Needed: 120 liners a year, two per machine, for the grooves of a curved aluminium beam that slides on rollers.

The arc's centre and the beam's middle plane are the datums. Your liner lies on the groove's outer flank, radius 971.5 mm, and the rollers press outward against it. They are 52 mm in diameter and 20.6 mm wide, between 84.0 and 104.6 mm from the middle plane. The beam's side ends at 105 mm. The rollers can be adjusted by 1 mm either way about their nominal place, which expects a running surface at radius 969.5 mm.

The beam spans -105° to +73.5°, and the rollers use -54° to +68° of it. With the beam on its side, one roller carries about 4.5 kN. Indoors; the flanks are kept lightly oiled.

Aluminium cannot bear the rollers. At 4.5 kN over 20 mm, a 52 mm roller presses steel with about 560 MPa, far above what the soft beam stands without rutting. So the liner is hardened spring steel, with a film of oil against rust.

Its thickness is 2 mm, from the flank at 971.5 to the running surface at 969.5 mm. That is thin enough to roll to the arc the easy way, across its thickness, and it needs no strength of its own because the flank backs it everywhere.

The width is 20 mm, from 84 to 104 mm. It takes nearly the whole roller and stays 1 mm inside the beam's side, so no sharp edge stands out. The liner runs the full -105° to +73.5° and is bonded. There is no joint or screw for a roller to cross.

CAD program (CadQuery, mm):

```python
"""Outer track. Drawn about the arc's centre, with x = 0 at the liner's own middle, which lies 94 mm from the beam's middle plane."""

import cadquery as cq

TRACK_ROLLER = (52, 20.6, 16)
TRACK_PLAY = 2
C_SPAN = (-105, 73.5)
TRACK_R = 942.5
LINER = (20, 2)
GROOVE_R = tuple(TRACK_R + s * (TRACK_ROLLER[0] / 2 + TRACK_PLAY / 2 + LINER[1]) for s in (-1, 1))


def c_strip(width, radii, span=C_SPAN):
    """Revolves a face drawn in (x, radius) about the slide axis."""
    return (
        cq.Workplane("XY")
        .center(0, 0)
        .moveTo(0, (radii[0] + radii[1]) / 2)
        .rect(width, radii[1] - radii[0])
        .revolve(span[1] - span[0], (0, 0, 0), (1, 0, 0))
        .rotate((0, 0, 0), (1, 0, 0), span[0])
    )


def make_outer_track():
    return c_strip(LINER[0], (GROOVE_R[1] - LINER[1], GROOVE_R[1]))


result = make_outer_track()
```
